Cables run up the outer side of a robot's lower arm, past a linkage that moves beside it. Two of these parts hold them away from the arm.

- Each sits on a machined pad, 86 mm across the arm and 34 along it, with two M8 threads, 46 mm apart across the arm. Their midpoint is the datum.
- Each carries a cable clamp: 76 mm across, 32 along, fixed by two M5 screws 56 mm apart. The clamp's seat lies parallel to the pad, 73 mm above it, with its centre 80 mm further along the arm.
- M8 heads and lock washers are Ø13, tightened square to the pad.
- The arm swings at up to 135°/s. A snagged cable may pull 300 N.
- 800 a year are needed.

The seat is 73 mm up and 80 mm along, so the strip climbs at a slant between two parallel ends. An upright riser would need a longer overhang at one end; the slant, about 61°, shares the offset.

It is 5 mm S355, laser-cut and bent twice. In the worst direction, 300 N on the cables act 114 mm from the screws: 34 N m. Across the screw line, where two 9 mm holes leave 58 mm of width, that makes about 142 MPa. Five millimetres also gives the clamp's M5 screws a thread right through the plate.

The strip is 76 mm wide, the clamp's own width. The foot stays flat to about 11 mm past the screws, so their Ø13 heads don't touch the bend. Its two free corners are rounded to 8 mm.

CAD program (CadQuery, mm):

```python
"""Arm bracket."""

import math
import cadquery as cq

CLEAR = {3: 3.4, 4: 4.5, 5: 5.5, 6: 6.6, 8: 9, 10: 11, 12: 13.5}

BRACKET_SCREWS = [(-23, 0), (23, 0)]
BRACKET_T = 5
BRACKET_WIDTH = 76
SADDLE_SCREWS = [(-28, 0), (28, 0)]
ARM_BRACKET_PATH = [(-16, 0), (18, 0), (56, 68), (99, 68)]
ARM_SADDLE = (0, 80, ARM_BRACKET_PATH[-1][1] + BRACKET_T)


def bend_radius(t):
    return 1.5 * t if t > 3 else t


def strip(path, t):
    """The section of bent sheet: one face follows the path, the other lies t to its left."""
    start, low, high, end = path
    shift = t * math.tan(math.atan2(high[1] - low[1], high[0] - low[0]) / 2)
    far = [
        (start[0], start[1] + t),
        (low[0] - shift, low[1] + t),
        (high[0] - shift, high[1] + t),
        (end[0], end[1] + t),
    ]
    return path + far[::-1]


def bend(point):
    return cq.selectors.NearestToPointSelector((0, *point))


section = strip(ARM_BRACKET_PATH, BRACKET_T)
inner = bend_radius(BRACKET_T)

bracket = (
    cq.Workplane("YZ")
    .polyline(section)
    .close()
    .extrude(BRACKET_WIDTH / 2, both=True)
    .edges(bend(section[2]) + bend(section[6]))
    .fillet(inner)
    .edges(bend(section[1]) + bend(section[5]))
    .fillet(inner + BRACKET_T)
    .edges("|Z and <Y")
    .fillet(8)
)

foot_holes = (
    cq.Workplane("XY")
    .pushPoints(BRACKET_SCREWS)
    .circle(CLEAR[8] / 2)
    .extrude(BRACKET_T)
)
saddle_taps = (
    cq.Workplane("XY", origin=ARM_SADDLE)
    .pushPoints(SADDLE_SCREWS)
    .circle(5 / 2)
    .extrude(-BRACKET_T)
)

result = bracket.cut(foot_holes).cut(saddle_taps)
```
